This cover closes the top of a light-show drone and spreads the light of a lamp inside it; 10,000 are needed a year. Heights count from the frame's shoulder, 38.3 mm in radius. A collar 74.2 mm across and 6 mm high stands on it, with a 1.5 mm O-ring in a groove 72.2 mm across at 1.7 mm, and four bayonet grooves from 3.4 to 4.2 mm, 36.4 mm in radius at their floors, for 12 degree lugs centred 40 degrees either side of the x axis at both ends, entered 20 degrees anticlockwise from above. Inside stand a lamp of 35 mm radius from 18 to 21 mm, a plate of 23 mm radius at 35 mm and an antenna up to 43 mm. Two vent meshes, 26 x 4 mm, on the y sides let air pressure reach a barometer. It works in rain and sun, is twisted on by hand, and may rise 72 mm.

The cover has to glow evenly, pass radio signals and come off by hand. I mould it in light-diffusing, UV-stabilised PP with a 1.0 mm wall; without the stabiliser, sun would make the lugs brittle.

Four lugs inside the rim reach in to a radius of 36.55 mm, so they catch 0.55 mm behind the collar. They stand about 0.7 mm off the wall, and the rim must stretch by 0.7/37.2 = 1.9% to strip off the core. PP allows that, so the mould needs no collapsing core.

The rim opens by 0.5 mm over its first 1.2 mm to lead the O-ring in, and the wall behind squeezes the ring by about a fifth. The lugs' uneven spacing lets the dome seat only with its slots on the y sides.

Each slot is about 23 x 2.7 mm, so a mesh overlaps it all round; two slides form them. The dome is 56.5 mm high, which leaves 12.5 mm over the antenna, and a 24 mm radius rounds it into the crown.

CAD program (build123d, mm):

```python
"""Upper dome."""

import math
from build123d import *

DRAFT = 1
RIM_R = 38.3
UPPER_RIM_Z = 87.5
TOP_Z = 144
DOME_WALL = 1.0
UPPER_DOME = dict(height=TOP_Z - UPPER_RIM_Z, waist=37.1, crown=33.2, corner=24)
SLOT_W, SLOT_H, SLOT_Z = 23, 2.6, 95.7
RIM_LEAD = 0.5
RIM_LEAD_H = 1.2
LUG_R = 36.55
LUG_AT = 3.55
LUG_H = 0.6
LUG_LEDGE = 20
LUG_ANGLE = 40
LUG_ARC = 12


def lean(height, angle=DRAFT):
    """How far a drafted wall leans over its height."""
    return abs(height) * math.tan(math.radians(angle))


def outline(points, plane=Plane.XZ, corners=()):
    """A sketch through the points; corners: (point, radius) of those that are rounded."""
    with BuildSketch(plane) as sketch:
        with BuildLine():
            Polyline(*points, close=True)
        make_face()
        for point, radius in corners:
            fillet(sketch.vertices().sort_by_distance((*point, 0))[0], radius)
    return sketch.sketch


def cone(d, root_z, tip_z, draft=DRAFT):
    """A round boss or core pin, d across at its root."""
    plane = Plane((0, 0, root_z), z_dir=(0, 0, tip_z - root_z))
    return Solid.make_cone(d / 2, d / 2 - lean(tip_z - root_z, draft), abs(tip_z - root_z), plane)


def dome_body(height, waist, crown, corner, inset=0):
    """The solid dome, its rim on z = 0 and its crown up."""
    with BuildPart() as part:
        with BuildSketch(Plane.XZ.rotated((0, 0, 45))) as section:
            with BuildLine():
                ThreePointArc((RIM_R - inset, 0), (waist - inset, height * 0.45), (crown - inset, height - inset))
                Polyline((crown - inset, height - inset), (0, height - inset), (0, 0), (RIM_R - inset, 0))
            make_face()
            fillet(section.vertices().sort_by_distance((crown, height, 0))[0], corner - inset)
        revolve(axis=Axis.Z)
    return part.part


def lug_section(play=0):
    """Across a bayonet lug, from its tip into the dome's wall; with play, across its slot."""
    tip_r, wall_r = LUG_R - play, RIM_R - DOME_WALL + 0.1
    low, high = LUG_AT - play, LUG_AT + LUG_H + play / 2
    return [(tip_r, low), (wall_r, low - lean(wall_r - tip_r, 8)), (wall_r, high + lean(wall_r - tip_r, LUG_LEDGE)), (tip_r, high)]


def dome_shell(form):
    with BuildPart() as part:
        add(dome_body(**form))
        add(dome_body(**form, inset=DOME_WALL), mode=Mode.SUBTRACT)
        # Lead-in for the O-ring
        add(cone(2 * (RIM_R - DOME_WALL + RIM_LEAD), 0, 2 * RIM_LEAD_H, math.degrees(math.atan2(RIM_LEAD, RIM_LEAD_H))), mode=Mode.SUBTRACT)
        # Four bayonet lugs, spaced so that the dome fits with its slots on the y sides only
        for angle in (LUG_ANGLE, -LUG_ANGLE, 180 + LUG_ANGLE, 180 - LUG_ANGLE):
            revolve(outline(lug_section(), Plane.XZ.rotated((0, 0, angle - LUG_ARC / 2))), Axis.Z, LUG_ARC)
    return part.part


def dome_slot(side):
    with BuildPart() as part:
        with BuildSketch(Plane((0, side * (RIM_R + 1), SLOT_Z - UPPER_RIM_Z), (1, 0, 0), (0, -side, 0))):
            SlotOverall(SLOT_W + 0.2, SLOT_H + 0.2)
        extrude(amount=5, taper=2)
    return part.part


with BuildPart() as part:
    add(dome_shell(UPPER_DOME))
    add([dome_slot(1), dome_slot(-1)], mode=Mode.SUBTRACT)

result = part.part
```
